- Middle shaft of a grinder's table gearbox, 60 a year. It carries a driven worm wheel and a sliding pinion cluster, and itself drives a feed crank.
- Positions along the shaft, from the crank wheel's axis, which crosses it at right angles:
  - ball bearings, 20 mm bore: -95 to -81, and 236 to 250
  - worm wheel, 22 mm bore, 6 mm key: -73 to -45, with a loose spacer to the bearing
  - crank wheel: 20 teeth for a four-start right-hand worm, normal module 2, reference diameter 30, centres 35 mm apart
  - cluster, 22 mm bore, 6 mm keyway, 116 mm long: slides 84 mm between 24 and 224, where another loose spacer stops it
- 243 rpm. Torque 4.2 x 7 = 29 N m, double at starting. In the slowest speed the pinion pushes sideways with 1,470 N at 30, also doubled at starting.
- Runs in splashed oil.

One shaft has to hold a wheel, guide a sliding cluster and drive the crank. The crank's worm is therefore cut on the shaft itself, which saves a joint. The necks beside it are 24.5 mm, just under the thread's 25 mm root, so the threading tool runs out freely.

Diameters fall from the worm to both ends, so everything slides on from its own side. The 24.5 mm necks end in shoulders at -45 and 24: one locates the worm wheel, the other stops the cluster. Under the cluster the shaft is 21.96 mm, a running fit.

The long keyseat takes a 160 mm key from 44 to 204. At either end of its travel the cluster still covers 96 mm of it.

That keyseat leaves a core of about 18.5 mm. Near its start the pinion's force bends the shaft with 526 N x 196 mm = 103 N m, or 166 MPa, and twice that at starting. Plain carbon steel would be close to yielding, so the shaft is 42CrMo4. It is turned, nitrided for worm and sliding seat, and ground.

The model, in build123d:

```python
"""Layshaft."""

from collections import namedtuple
from math import asin, atan2, cos, degrees, pi, radians, sin, tan
from build123d import *

PRESS = 0.02
SEAT = 0.011
RUN = 0.04
LEAD_IN = 0.5
DRIVE_Z = 645
Worm = namedtuple("Worm", "module starts teeth d length width")
CASE_X = (900, 1235)
GEAR_W = 13
SHIFT_STEP = 28
STACK_X = 1024
CLUSTER_STEPS = (0, 0.5, 3.5, 2)
PINION_ZS = [step * SHIFT_STEP for step in CLUSTER_STEPS]
CLUSTER_CLIP = max(PINION_ZS) + GEAR_W
LAY_KEY = 124
CLUSTER_L = CLUSTER_CLIP + 5
LAY_Y = -72
LAY_Z = 591
INPUT_X = 945
CRANK_X = 1000
CRANK_WORM = Worm(2, 4, 20, 30, 28, 14)
CUT = Mode.SUBTRACT
KEYS = {6: (6, 3.5, 2.8), 8: (7, 4, 3.3), 10: (8, 5, 3.3), 12: (8, 5, 3.3), 18: (11, 7, 4.4)}  # DIN 6885 by width: height, depth in shaft, in hub


def lead_angle(worm):
    return asin(worm.module * worm.starts / worm.d)


def lead(worm):
    return pi * worm.d * tan(lead_angle(worm))


def polar(r, angle, about=(0, 0)):
    return about[0] + r * cos(radians(angle)), about[1] + r * sin(radians(angle))


MESH_ANGLE = degrees(atan2(DRIVE_Z - LAY_Z, -LAY_Y))
CLUSTER_END = STACK_X + CLUSTER_L + 3 * SHIFT_STEP - CRANK_X


def outline(points):
    """A face through (u, v) or (u, v, corner radius)."""
    with BuildSketch() as sketch:
        with BuildLine():
            Polyline(*[p[:2] for p in points], close=True)
        make_face()
        for u, v, r in (p for p in points if len(p) == 3 and p[2]):
            fillet(sketch.vertices().sort_by_distance((u, v, 0))[0], r)
    return sketch.sketch


def turned(profile, mode=Mode.ADD):
    """Revolves (r, z) about z."""
    revolve(Plane.XZ * outline(profile), Axis.Z, mode=mode)


def led_bore(d, z0, z1, ends=(1, 1)):
    """A bore about z, with a lead-in at the ends that are open."""
    r, (low, high) = d / 2, (LEAD_IN * end for end in ends)
    turned(list(dict.fromkeys([(0, z0), (r + low, z0), (r, z0 + low), (r, z1 - high), (r + high, z1), (0, z1)])), CUT)


def stepped(start, *steps, hole=0, edge=LEAD_IN, ends=(1, 1)):
    """A shaft along z from start; each step is (diameter, the z where it ends). Its free ends are chamfered."""
    points, z = [], start
    for d, end in steps:
        points, z = points + [(d / 2, z), (d / 2, end)], end
    (r0, _), (r1, _), (low, high) = points[0], points[-1], (edge * end for end in ends)
    turned(list(dict.fromkeys([(0, start), (r0 - low, start), (r0, start + low), *points[1:-1], (r1, z - high), (r1 - high, z), (0, z)])))
    if hole:
        led_bore(hole, start, z)


def keyseat(d, width, middle, length, depth=None):
    """A shaft's keyseat, toward +x."""
    with BuildSketch(Plane.YZ.offset(d / 2 - (depth or KEYS[width][1]))) as slot:
        with Locations((0, middle)):
            SlotOverall(length, width, rotation=90)
    extrude(slot.sketch, KEYS[width][0], mode=CUT)


def twisted(face, length, lead):
    """A right-handed helical solid whose section on z = 0 is the face."""
    angle = 360 * length / lead
    return Solid.extrude_linear_with_rotation(Pos(0, 0, -length / 2) * Rot(0, 0, -angle / 2) * face, (0, 0, -length / 2), (0, 0, length), angle)


def worm_gap(worm, height=0):
    """The width of a worm's groove, so far above its root."""
    return (worm.module * (pi / 2 + 0.06) + (2 * height - 2.5 * worm.module) * tan(radians(20))) / cos(lead_angle(worm))


def worm_thread(worm):
    """A worm about z, with a crest toward +x on z = 0."""
    pitch, step, edges = lead(worm) / worm.starts, 360 / worm.starts, []
    heights = [worm.module * 2.25 * k / 6 for k in range(7)]
    side = [(worm.d / 2 - 1.25 * worm.module + h, (pitch - worm_gap(worm, h)) / 2 / pitch * step) for h in heights]
    for mid in (k * step for k in range(worm.starts)):
        up, down = ([Vector(polar(r, mid + way * a)) for r, a in side] for way in (-1, 1))
        edges += [Edge.make_spline(up), Edge.make_three_point_arc(up[-1], polar(side[-1][0], mid), down[-1]), Edge.make_spline(down),
                  Edge.make_three_point_arc(down[0], polar(side[0][0], mid + step / 2), polar(side[0][0], mid + step - side[0][1]))]
    return twisted(Face(Wire(edges)), worm.length, pitch * worm.starts)


x0, x1 = (x - CRANK_X for x in CASE_X)
half, seat = CRANK_WORM.length / 2, INPUT_X - CRANK_X
with BuildPart() as shaft:
    add(worm_thread(CRANK_WORM).rotate(Axis.Z, 90 - MESH_ANGLE))
    stepped(x0 + 5, (20 + SEAT, x0 + 19), (22 + PRESS, seat + 10), (24.5, -half), ends=(1, 0))
    stepped(half, (24.5, STACK_X - CRANK_X), (22 - RUN, CLUSTER_END), (20 + SEAT, x1 + 15), ends=(0, 1))
    keyseat(22, 6, seat - 5, 22)
    keyseat(22, 6, LAY_KEY, 160)

result = shaft.part
```
